Under each rear motor of a quadcopter, a cover must close the pod round the landing leg, let the motor's cooling air out and let water drain. Take the motor's axis, and zero height at the pod's lower edge. The pod is 45 mm across inside, with a neck that tapers inside from 37 mm wide, 13 mm out, to 20.4 mm at its end, 41 mm out; its underside is flat to 23 mm out, then rises to +2.5 at 36 and about +10 at the end. The leg's ring, 23.6 mm across, passes through; from -2 it flares to 26.6 mm at +2. Its three lugs rest on the cover at +2, at radius 16.5 and 60, 180 and 300° from the neck. There M2 screws with heads 3.8 mm across and 2 high come up from below, their heads bearing at +0.5 and pulling up to 150 N. 200 a year, for outdoor use.

Only the three screw points carry anything, so the rest can be 1 mm thick. At each screw I put a 5.9 mm boss that ends at +2 under the leg's lug. A 4.2 mm counterbore sinks the head and leaves 1.5 mm of nylon in compression: 150 N on the 6.8 mm² under the head is 22 MPa.

Round the leg the cover drops into a shallow dish, 3.5 mm deep, which gives the heads their depth. The hole is 24.1 mm, so there is 0.25 mm round the leg. That is too narrow to drain the dish: surface tension can hold up to 59 mm of water in such a slit (2 x 0.072 N/m over 9810 N/m³ x 0.00025 m), and at most 4.5 mm can stand above it. So a notch 12 mm wide opens the hole on the neck side, out to 18 mm from the axis. The wet leg beside it holds no water up, and the notch's own 26 mm of edge can hold at most 2.4 mm over its 79 mm² (0.072 N/m x 0.026 m over 9810 N/m³ x 0.000079 m²); a notch 6 mm wide could hold 3.5 mm. The drop that hangs below is part of that 2.4 mm, and the sheet is 1 mm thick, so less than 1.4 mm can stay in the dish. Toward the neck the sheet follows the pod's rising underside, with three slots of 9 x 2 mm for the air.

The dish, the bosses and the sloping tongue would need a shaped mould. At 200 a year I print it in PA12 powder, collar down, and paint it.

The part in CadQuery (millimetres):

```python
"""Rear pod floor. The motor's axis is z and the neck points to +x; the pod's lower edge, the brief's zero height, is at z = 78.5."""

import math
import cadquery as cq

FIT = 0.25
LEAD_IN = 0.3
ARM_Z = 96


def polar(radius, *angles):
    return [(radius * math.cos(math.radians(a)), radius * math.sin(math.radians(a))) for a in angles]


POD_BOTTOM = 78.5
POD_WALL = 1.1
NECK_HALF = 11
NECK_CREASE = 55
NECK_LIP_Z = 88.5
REAR_POD = (26, 2.5, 2.8, 42)
POD_SCREWS, POD_GRIP = polar(16.5, 60, 180, 300), 8  # they clamp floor, leg and pod to the motor seat
FLOOR_T, COLLAR_Z, COLLAR_FLAT = 1, 75, 13.4
LEG_RING_R = 11.8
DRAIN_END, DRAIN_W = 18, 12  # the notch that drains the dish: its reach from the motor's axis, and its width
LUG_Z = 80.5
SEAT_AXIS = 9
SEAT_Z = ARM_Z - SEAT_AXIS
CLEAR = {1.6: 1.8, 2: 2.4, 2.5: 2.9, 3: 3.4}  # clearance holes by thread


def pillars(spots, d, z0, z1):
    """Round bosses or holes along z."""
    return cq.Workplane("XY", origin=(0, 0, z0)).pushPoints(spots).circle(d / 2).extrude(z1 - z0)


def lead_in(mouth, d):
    """The chamfer at the mouth of a bore that runs down from there."""
    return cq.Solid.makeCone(d / 2 + LEAD_IN, d / 2, LEAD_IN, cq.Vector(*mouth), cq.Vector(0, 0, -1))


def rounded(width, height, radius, corner, depth):
    """A block with rounded upright edges, which stands on the centre given."""
    return cq.Workplane("XY", origin=corner).rect(width, height).extrude(depth).edges("|Z").fillet(radius)


def pod_plan(radius, neck, inset, height):
    """The pod's plan, drawn in by inset and raised from the pod's lower edge."""
    (x, y), = polar(radius, NECK_CREASE)
    return (
        cq.Workplane("XY", origin=(0, 0, POD_BOTTOM))
        .moveTo(x, y)
        .threePointArc((-radius, 0), (x, -y))
        .lineTo(neck, -NECK_HALF)
        .lineTo(neck, NECK_HALF)
        .close()
        .offset2D(-inset, "intersection")
        .extrude(height)
        .edges("|Z")
        .edges(">X")
        .fillet(5 - inset)
    )


def under_pod(neck, lift=0):
    """All that lies below a pod's underside, which rises along the neck to the tube."""
    return (
        cq.Workplane("XZ")
        .polyline([(-30, 60), (neck + 1, 60), (neck + 1, NECK_LIP_Z + 0.8 + lift * 1.4), (36 - lift * 0.3, 81 + lift), (23, POD_BOTTOM + lift), (-30, POD_BOTTOM + lift)])
        .close()
        .extrude(40, both=True)
    )


def collar(rim, inset=0):
    """The dish round the leg."""
    edge = (rim - inset, POD_BOTTOM - 0.6 + inset / 2)
    flat = (COLLAR_FLAT, COLLAR_Z + inset)
    # the arc leaves the flat at a slope of 0.06
    start = math.atan(0.06)
    chord = math.atan2(edge[1] - flat[1], edge[0] - flat[0])
    reach = math.dist(flat, edge) / 2 / math.cos((chord - start) / 2)
    turn = (chord + start) / 2
    middle = (flat[0] + reach * math.cos(turn), flat[1] + reach * math.sin(turn))
    return (
        cq.Workplane("XZ")
        .moveTo(*edge)
        .lineTo(edge[0], POD_BOTTOM + inset)
        .lineTo(0, POD_BOTTOM + inset)
        .lineTo(0, COLLAR_Z + inset)
        .lineTo(*flat)
        .threePointArc(middle, edge)
        .close()
        .revolve(360, (0, 0, 0), (0, 1, 0))
    )


def pod_floor(radius, _, tuck, neck):
    rim = radius - tuck - 0.4
    bore = 2 * (LEG_RING_R + FIT)
    hollow = collar(rim - 1, FLOOR_T).cut(pillars(POD_SCREWS, 5.9, COLLAR_Z, LUG_Z))
    floor = (
        pod_plan(radius - tuck, neck, POD_WALL + FIT, 12)
        .intersect(under_pod(neck, FLOOR_T))
        .cut(under_pod(neck))
        .union(collar(rim))
        .union(pillars(POD_SCREWS, 5.9, POD_BOTTOM, LUG_Z))
        .cut(hollow)
        .cut(pillars([(0, 0)], bore, COLLAR_Z, POD_BOTTOM))
        .cut(lead_in((0, 0, COLLAR_Z + FLOOR_T), bore))
        .cut(rounded(DRAIN_END, DRAIN_W, 2, (DRAIN_END / 2, 0, COLLAR_Z), POD_BOTTOM - COLLAR_Z))  # the gap round the leg is too narrow to drain the dish
        .cut(pillars(POD_SCREWS, 4.2, COLLAR_Z, SEAT_Z - POD_GRIP))
        .cut(pillars(POD_SCREWS, CLEAR[2], SEAT_Z - POD_GRIP, LUG_Z))
    )
    for y in (-5, 0, 5):  # the motor's cooling air leaves here
        floor = floor.cut(rounded(9, 2, 0.9, (29.5, y, POD_BOTTOM), 6))
    return floor


result = pod_floor(*REAR_POD)
```
